- The moving plate of a wafer lift: it joins four guide blocks, a cam roller and the housing that carries the wafer's slide. It rises 6 mm.
- Datum: midway between the two rails, level with the lower blocks' centres; x right, z up.
- In front: blocks at x ±92, z 0 and 60 mm. Each has four M3 holes, 3 mm deep, at ±7.5 across and ±5 along its rail.
- Behind: the housing bears on the plate from z 35.5 up. Its M4 screws come from behind at x ±60, z 48 and 80, and stand 6 mm out of it.
- The roller's M6 stud enters from behind at x 44, z 6. The roller runs 31.5 mm behind the blocks' faces.
- Load: about 40 N of weight; up to 240 N upward at the roller if the lift jams.
- Room: z -26 to 98.5 mm with the lift down. The housing takes the plate in a recess 211 mm wide and 2 mm deep, with 4.5 mm corners, that ends at z 92; above it only 4 mm behind the blocks' faces is free.
- Cleanroom; 60 a year.

Four guide blocks have to share one flat face, and the housing lies against the other. A single plate, 210 x 106 x 6 mm, does both. It is milled from 6061, because it is lifted at every transfer. All holes come from the back in one set-up, and the side that bears on the blocks is faced last.

The thickness follows from the screws. The blocks' holes are only 3 mm deep, so M3 x 5 screws clamp 2.5 mm of plate and end 0.5 mm short of the floor. The other 3.5 mm is counterbored and hides the 3 mm heads, which would otherwise hold the housing off at the upper blocks. The same 6 mm gives the housing's M4 screws and the roller's M6 stud full threads.

A window of 90 x 52 mm between the housing's screws saves 9 x 5.2 x 0.6 x 2.7 = 76 g. It leaves 13 mm of metal beside the M4 holes.

The model, in CadQuery:

```python
"""Lift plate.

The origin is the middle of the plate's lower edge, on the face toward the blocks: 14 mm below the brief's datum.
y runs backward. Heights of the machine, such as those in BODY_SCREWS, are 66 mm more than the brief's.
"""

import cadquery as cq

UP = cq.Vector(0, 0, 1)
BOTH = (-1, 1)
CLEARANCE = {2: 2.4, 2.5: 2.9, 3: 3.4, 4: 4.5, 5: 5.5, 6: 6.6}
COUNTERBORE = {3: 6, 4: 8, 5: 9.5, 6: 11}
BEARING = {685: (5, 6.9, 11, 5), 625: (5, 8.5, 16, 5)}  # bore, inner ring, outside, width
GUIDE_H = 10
BLOCK_GRIP = 2.5
BLOCK_HOLES = [(5 * i, 7.5 * j) for i in BOTH for j in BOTH]

PAD_Z = 32
CHANNEL_H = 128
CHANNEL_AT = cq.Vector(0, -15, PAD_Z)
CAM_STROKE = 30
BAR_X = 92
BAR_T = 6
BAR_Z = PAD_Z + CHANNEL_H / 2
LIFT_BLOCKS = [(BAR_X * i, BAR_Z + 30 * j) for i in BOTH for j in BOTH]
LIFT_PLATE_AT, LIFT_PLATE = cq.Vector(0, CHANNEL_AT.y + BAR_T + GUIDE_H, 52), (210, 6, 106)
LIFT_PLATE_R, LIFT_WINDOW_L, LIFT_WINDOW_ZS, LIFT_WINDOW_R = 4, 90, (36, 88), 8
SOLE_AT = cq.Vector(44, 32.5, PAD_Z)
SOLE_T = 8
TABLE_AT = SOLE_AT + cq.Vector(-CAM_STROKE / 2, 0, SOLE_T + GUIDE_H)
TABLE_T = 6
CAM_AT = TABLE_AT + UP * TABLE_T
CAM_LOW = 8
ROLLER_R = BEARING[625][2] / 2
ROLLER_AT = cq.Vector(SOLE_AT.x, SOLE_AT.y, CAM_AT.z + CAM_LOW + ROLLER_R)
BODY_SCREWS = [(60 * s, z) for s in BOTH for z in (114, 146)]


def on_plate(points):
    """Points (x, z) of the machine, seen from the plate's origin."""
    return [(x - LIFT_PLATE_AT.x, z - LIFT_PLATE_AT.z) for x, z in points]


def slab(length, zs, t, radius):
    """A plate from y = 0 to t with rounded corners."""
    return (
        cq.Workplane("XZ")
        .center(0, (zs[0] + zs[1]) / 2)
        .rect(length, zs[1] - zs[0])
        .extrude(-t)
        .edges("|Y")
        .fillet(radius)
    )


def bores(points, d, y0, y1):
    """Round tools along y, from y0 to y1."""
    return cq.Workplane("XZ", origin=(0, y0, 0)).pushPoints(points).circle(d / 2).extrude(y0 - y1)


length, t, height = LIFT_PLATE
block_screws = on_plate([(x + across, z + along) for x, z in LIFT_BLOCKS for along, across in BLOCK_HOLES])

plate = slab(length, (0, height), t, LIFT_PLATE_R)
plate = plate.cut(slab(LIFT_WINDOW_L, LIFT_WINDOW_ZS, t, LIFT_WINDOW_R))

# Clearance holes for the block screws, counterbored from the back
plate = plate.cut(bores(block_screws, CLEARANCE[3], 0, t))
plate = plate.cut(bores(block_screws, COUNTERBORE[3], BLOCK_GRIP, t))

# Tapped holes for the body screws and the roller pin
plate = plate.cut(bores(on_plate(BODY_SCREWS), 4, 0, t))
plate = plate.cut(bores(on_plate([(ROLLER_AT.x, ROLLER_AT.z)]), 6, 0, t))

result = plate
```
